A motor above our bath drives an impeller deep in the liquid. The shaft between them hangs on the motor's bearings alone, with no bearing below.

Measure down from the motor's mounting face. The motor's shaft is 8 mm in diameter and ends at 40 mm; its last 16 mm has a flat 3.5 mm from the axis, and its end has a 1 mm chamfer. It passes a 10 mm hole in a plate whose underside is at 17.7 mm. The impeller's back face belongs at 146 mm, and that height matters: it has little more than 1 mm of clearance above and below. Its hub is 8 mm long, with an 8.1 mm bore and a flat 3.25 mm from the axis, and an M6 lock nut 6 mm high holds it. A loose bush of 14.1 mm bore surrounds the shaft from 137 to 145 mm.

Speed is 3,200 rpm and torque 0.15 N·m, in water, glycol or silicone oil at -25 to 150 °C. We make 3,000 a year.

With nothing to steady its lower end, the shaft needs stiffness more than strength. At 14 mm, which suits the bush, it is (14/8)^4 = 9.4 times as stiff as an 8 mm extension. I estimate the first critical speed at 110 Hz against 53 Hz running; that is still to be tested.

It is turned from ground stainless 304 bar, which resists the liquids. The upper end is a socket 21 mm deep, reamed to 8.02 mm. The motor's shaft bottoms on its flat floor, which sets the impeller's height without adjustment. Reaming stops 0.6 mm short of the floor, where the chamfer needs no fit. The socket's mouth stays 1.3 mm below the plate. An M3 set screw hole, 9 mm down, meets the motor's flat.

Below the 14 mm shoulder an 8 mm tenon with a flat drives the impeller, so the nut needn't carry torque. The tenon is 7.5 mm long, 0.5 mm less than the hub, so the nut clamps the hub. An M6 stub follows, with a thread relief.

CAD program (CadQuery, mm):

```python
"""Shaft. z = 0 is the shoulder at the impeller's back face, 146 mm below the motor's mounting face; z points up to the motor."""

import cadquery as cq

MOTOR_SHAFT_D = 8
SHAFT_D, SHAFT_BORE_L, SET_SCREW_DROP, TENON_D, TENON_L, TENON_FLAT, STUB_L = 14, 21, 9, 8, 7.5, 3.2, 8
SHAFT_L = 127
REAM_SHORT = 0.6

r, tenon, tip = SHAFT_D / 2, TENON_D / 2, -TENON_L - STUB_L
shaft = (
    cq.Workplane("XZ")
    .polyline([(0, tip), (2.3, tip), (3, tip + 0.7), (3, -TENON_L - 1.5), (2.3, -TENON_L - 1.5), (2.3, -TENON_L),
               (tenon, -TENON_L), (tenon, 0), (r, 0), (r, SHAFT_L), (0, SHAFT_L)])
    .close()
    .revolve(360, (0, 0, 0), (0, 1, 0))
)
tenon_flat = (
    cq.Workplane("XY", origin=(TENON_FLAT + 1, 0, 0))
    .rect(2, TENON_D)
    .extrude(-TENON_L)
)
shaft = shaft.cut(tenon_flat)

# the socket's flat floor sets the impeller's height
shaft = (
    shaft.faces(">Z").workplane(origin=(0, 0, SHAFT_L))
    .hole(MOTOR_SHAFT_D + 0.02, SHAFT_BORE_L - REAM_SHORT)
    .faces(">Z").workplane(origin=(0, 0, SHAFT_L))
    .hole(MOTOR_SHAFT_D - 0.2, SHAFT_BORE_L)
)

set_screw = (
    cq.Workplane("YZ", origin=(0, 0, SHAFT_L - SET_SCREW_DROP))
    .circle(1.5)
    .extrude(SHAFT_D)
)

result = shaft.cut(set_screw)
```
